- Locks a boat seat's swivel. It sits in the turning casting and is pressed against the fixed post. Radii are from the post's axis.
- Post: 36.6 mm radius, anodised aluminium, with a groove round it. The groove's floor is at 34 mm and 8.4 mm high, and each flank opens at 30 degrees.
- A plastic liner round the post, out to 39 mm, has a 20.6 mm wide gap for the shoe.
- Pocket behind the liner: 26 mm wide, 14 mm high, ending at 44.6 mm.
- The end of an M8 stud pushes from outside with 1,560 N when tightened by hand.
- Wanted: most of a 20 N·m hold. Released, it must come clear of the groove.
- It must not fall inward when the post is taken out.
- Salt water gets in.

Pressed flat on the post, 1,560 N at a friction of 0.2 would hold only 11 N·m. So the nose is a wedge that fits the groove's 30 degree flanks. They are pressed with 1,560 / sin 30° = 3,120 N, and 0.2 x 3,120 x 0.0355 gives 22 N·m.

The nose ends at 34.5 mm, 0.5 mm short of the groove's floor, so that only the flanks bear. The back lies at 42 mm. That leaves 2.6 mm to retreat, and about 2.2 mm already clears the post.

In plan the shoe is a 20 mm wide block with a hollow front and two ears, 25 mm across. The ears are wider than the liner's gap and keep the shoe in when the post is out.

This outline is constant over its 13 mm height, so it is a slice of extruded 6061-T6 with two chamfers milled on the nose. Hard anodising guards the flanks against wear and salt.

CAD program (OpenSCAD, mm):

```openscad
// Brake shoe.

$fn = 96;

SHOE_W = 20;
SHOE_H = 13;
SHOE_BACK = 42;
EAR_W = 25;
EAR_T = 3.3;
// the shoe's nose is a wedge in the post head's vee groove
SHOE_R = 34.5;
WEDGE_R = 38;
WEDGE = 30;

FILLET = 0.8;
ARC_STEPS = 40;
eps = 0.1;

function lean(height, angle) = height * tan(angle);

// Half the height of the shoe's wedge, and of its groove, at the radius r.
function wedge_half(r) = SHOE_H / 2 - lean(WEDGE_R - r, WEDGE);

module shoe_profile() {
    ear_x = SHOE_BACK - EAR_T;
    nose_angle = asin(SHOE_W / 2 / SHOE_R);
    polygon(concat(
        [
            [ear_x, -SHOE_W / 2],
            [ear_x, -EAR_W / 2],
            [SHOE_BACK, -EAR_W / 2],
            [SHOE_BACK, EAR_W / 2],
            [ear_x, EAR_W / 2],
            [ear_x, SHOE_W / 2]
        ],
        [
            for (i = [0 : ARC_STEPS])
                let (a = nose_angle * (1 - 2 * i / ARC_STEPS))
                SHOE_R * [cos(a), sin(a)]
        ]
    ));
}

// Its ears lie behind the liner, and keep it in the casting when that is off the post.
module shoe_body() {
    linear_extrude(height = SHOE_H, center = true)
        // outer corners, then inner ones
        offset(r = FILLET) offset(delta = -FILLET)
        offset(r = -FILLET) offset(delta = FILLET)
            shoe_profile();
}

module bevel(side) {
    outer_r = WEDGE_R + eps;
    rotate_extrude($fn = 360)
        polygon([
            [SHOE_R - 1, side * wedge_half(SHOE_R - 1)],
            [outer_r, side * wedge_half(outer_r)],
            [SHOE_R - 1, side * wedge_half(outer_r)]
        ]);
}

difference() {
    shoe_body();
    for (side = [1, -1])
        bevel(side);
}
```
